Where a vehicle's axle leaves its bearing housing, a rubber shaft seal sits 1 mm inside the housing's end face, and this part has to keep thrown sand and mud away from it while turning with the axle at up to 94 rpm. The housing's nose is 92 mm across, the axle is 40.01 mm, and the wheel hub begins 21 mm outward from the nose's end face, which is the datum. The part slides on from the wheel's end before the hub is fitted, and 400 are needed a year.

A touching lip would wear in sand, so I use a cup that turns over the nose without contact. Its 95 mm inside leaves 1.5 mm all round, it overlaps the nose by 3 mm, and its floor runs 1.5 mm from the end face. Sand has to turn a corner to get in, and that corner must do the work alone: at 94 rpm the 100 mm rim flings outward with only 4.8 m/s², half of gravity, which is too little to throw sand off its top.

The part carries no load, so I turn it from 6061, which is light and can be anodised. The disc is 3 mm thick behind the cup. A 58 mm hub makes the part 19 mm long and leaves 5 mm to the wheel hub. The bore is 40.1 mm, which slides on by hand. One M6 set screw in the 9 mm hub wall holds it on the axle, and sits clear of the disc where a key can reach it.

The model, in build123d:

```python
"""Sand shield. Z runs outward along the axle from the cup's open rim; the housing's end face lies at Z = 3."""

from build123d import *

LEAD_IN = 0.5
SHIELD_D = 100
SHIELD_CUP = 95
SHIELD_DEPTH = 4.5
SHIELD_T = 7.5
SHIELD_HUB = 58
SHIELD_L = 19
SHIELD_SCREW_AT, SHIELD_BORE = 13.5, 40.1


def holes(points, d, depth=None):
    with Locations(*points):
        Hole(d / 2, depth)


def outline(points, radius=0, plane=Plane.XY):
    """A closed polygon, with rounded corners if a radius is given."""
    area = sum(a[0] * b[1] - a[1] * b[0] for a, b in zip(points, points[1:] + points[:1]))
    with BuildSketch(plane) as sketch:
        Polygon(*(points if area > 0 else points[::-1]), align=None)
        if radius:
            fillet(sketch.vertices(), radius)
    return sketch.sketch


def half_section(points):
    """Half the section of a round piece, as (radius, z)."""
    return outline(points, plane=Plane.XZ)


def shield_profiles():
    rim, hub, bore, cup = SHIELD_D / 2, SHIELD_HUB / 2, SHIELD_BORE / 2, SHIELD_CUP / 2
    return ([(rim - LEAD_IN, 0), (rim, LEAD_IN), (rim, SHIELD_T), (hub, SHIELD_T), (hub, SHIELD_L - LEAD_IN), (hub - LEAD_IN, SHIELD_L)],
            [(bore + LEAD_IN, SHIELD_L), (bore, SHIELD_L - LEAD_IN), (bore, SHIELD_DEPTH + LEAD_IN),
             (bore + LEAD_IN, SHIELD_DEPTH), (cup, SHIELD_DEPTH), (cup, 0)])


outside, inside = shield_profiles()
with BuildPart() as shield:
    revolve(half_section(outside + inside))
    holes([Pos(SHIELD_HUB / 2, 0, SHIELD_SCREW_AT) * Rot(0, 90, 0)], 6, SHIELD_HUB / 4)

result = shield.part
```
